A robot joint's cast housing has a flat oval rim, 148 x 115 mm, that needs a removable cap. Take the rim's centre as datum, x along the long axis and z outward, with z = 0 on top of a foam gasket squeezed to 1.3 mm.

Under the cap lies a round circuit board of 84 mm. Its axis leans 45° toward +x, and the centre of its top face is at x = 32, z = 21, so its highest edge reaches z = 51. The casting offers four M3 threads: two in the rim at x = -61, y = ±25, and two in posts that end at z = 23, at x = 48, y = ±31.

The cap has to keep out water jets, feel smooth to people nearby, and come off for service. 1,500 a year.

The board's raised edge decides the shape. A symmetrical dome high enough for it would stand taller than the board needs on the +x side, so the skin rises steeply from the -x end and its shallow crown slopes down toward +x by 27°. A 5 mm radius rounds the crown's edge.

I mould it in PC-ABS with a 2.5 mm wall. Aluminium would need casting, machining and paint for a part that carries no load.

The posts take the two high screws. Bosses inside the cap rest on them, with 4.5 mm of plastic under each seat. At the low end, collars of 5.6 mm pass through the gasket and bear on the casting, so the foam can't be crushed beyond 1.3 mm. A plastic sealing washer, 6 mm across and 0.5 mm thick, goes under each screw head, because the high screws' holes lead into the dry room inside the gasket. The low screws' recesses run out through the side with 2° of draft, so they leave the mould without slides. A small flat on the rim's +x end takes the gate.

CAD program (FreeCAD, mm):

```python
"""Large cap."""

import FreeCAD as App
import Part
from FreeCAD import Vector
from math import atan2, cos, radians, sin, tan

CLEAR = {2: 2.2, 2.5: 2.8, 3: 3.4, 4: 4.5, 5: 5.5, 6: 6.6, 8: 9}
GATE_LAND = 0.5  # a flat on each cap's rim, where its gate is cut off
GASKET_SET = 1.3
COLLAR_D = 5.6

cap_rows = ((-74, 0, 74, 0, 57.5), (-39, 37, 71, 14, 49), (-1, 70, 69, 29, 36))  # x, z of the -x end; x, z of the +x end; half width
crown = (35, 42)
crown_tilt = 27
dome_r = 220
cap_edge = 5
cap_m = 3
cap_recess = 6.4
high_screw = (48, 31)
high_seat = 27.5
low_screw = (-61, 25)
low_seat = 2.5
lug_foot = -12
pillar = 35
cap_wall = 2.5

DRAFT = 2
UP = Vector(0, 0, 1)
DOWN = Vector(0, 0, -1)


def drill(places, d, depth):
    return [Part.makeCylinder(d / 2, depth, p, DOWN) for p in places]


def pair(spot, z=0):
    return [Vector(spot[0], side * spot[1], z) for side in (1, -1)]


def ears(spot, radius, z, height):
    """Two tongues that run from the screws at a spot of the rim outward, square to its outline.

    They stand on z and widen upward by the draft.
    """
    length = 16
    long, wide = cap_rows[0][2], cap_rows[0][4]
    out = atan2(spot[1] / wide**2, spot[0] / long**2)
    tongues = []
    for side in (1, -1):
        along = Vector(cos(out), side * sin(out), 0)
        across = Vector(-along.y, along.x, 0)
        slots = []
        for r, level in ((radius, z), (radius + height * tan(radians(DRAFT)), z + height)):
            a = Vector(spot[0], side * spot[1], level)
            b = a + along * length
            slots.append(Part.Wire([
                Part.LineSegment(a - across * r, b - across * r).toShape(),
                Part.Arc(b - across * r, b + along * r, b + across * r).toShape(),
                Part.LineSegment(b + across * r, a + across * r).toShape(),
                Part.Arc(a + across * r, a - along * r, a - across * r).toShape(),
            ]))
        tongues.append(Part.makeLoft(slots, True, True))
    return tongues


def oval(a, b, half_width):
    """An ellipse across y, whose long axis runs from a to b in the plane XZ."""
    a, b = Vector(a[0], 0, a[1]), Vector(b[0], 0, b[1])
    middle = (a + b) * 0.5
    return Part.Wire([Part.Ellipse(b, middle + Vector(0, half_width, 0), middle).toShape()])


def hood(inset=0):
    """The cap's skin, or with an inset the room under it. The rim lies on z = 0."""
    rows = [((ax + 0.7 * inset, az - 0.7 * inset), (bx - inset, bz), wide - inset) for ax, az, bx, bz, wide in cap_rows]
    if inset:
        (ax, az), (bx, _), wide = rows[0]
        rows[0] = ((ax, az), (bx, az), wide)
    skin = Part.makeLoft([oval(*row) for row in rows], True, False, False, 8)
    tilt = radians(crown_tilt)
    dome = Part.makeSphere(dome_r - inset)
    dome.Placement = App.Placement(
        Vector(crown[0] - dome_r * sin(tilt), 0, crown[1] - dome_r * cos(tilt)),
        App.Rotation(Vector(0, 1, 0), crown_tilt + 90),
    )
    skin = skin.common(dome)
    top = [f for f in skin.Faces if isinstance(f.Surface, Part.Sphere)][0]
    return skin.makeFillet(cap_edge - inset, top.Edges)


def cap_room():
    boss_r = cap_recess / 2 + 0.7 * cap_wall
    room = hood(cap_wall)
    room = room.cut(ears(high_screw, boss_r, lug_foot + pillar, 20))
    return room.cut(ears(low_screw, boss_r, -3, 25))


def collars(screws):
    """Stops under a cover, which pass through its gasket and bear on the casting."""
    return [Part.makeCylinder(COLLAR_D / 2, GASKET_SET, p, DOWN) for p in screws]


def cap_outside():
    skin = hood()
    skin = skin.cut(Part.makeBox(20, 200, 200, Vector(cap_rows[0][2] - GATE_LAND, -100, -100)))
    skin = skin.cut([Part.makeCone(cap_recess / 2, cap_recess / 2 + 1, 20, p, UP) for p in pair(high_screw, high_seat)])
    skin = skin.cut(ears(low_screw, cap_recess / 2, low_seat, 15))
    return skin.multiFuse(collars(pair(low_screw))).removeSplitter()


shell = cap_outside().cut(cap_room())
shell = shell.cut(drill(pair(high_screw, high_seat) + pair(low_screw, low_seat), CLEAR[cap_m], 3 * cap_m))

result = shell
Part.show(result)
```
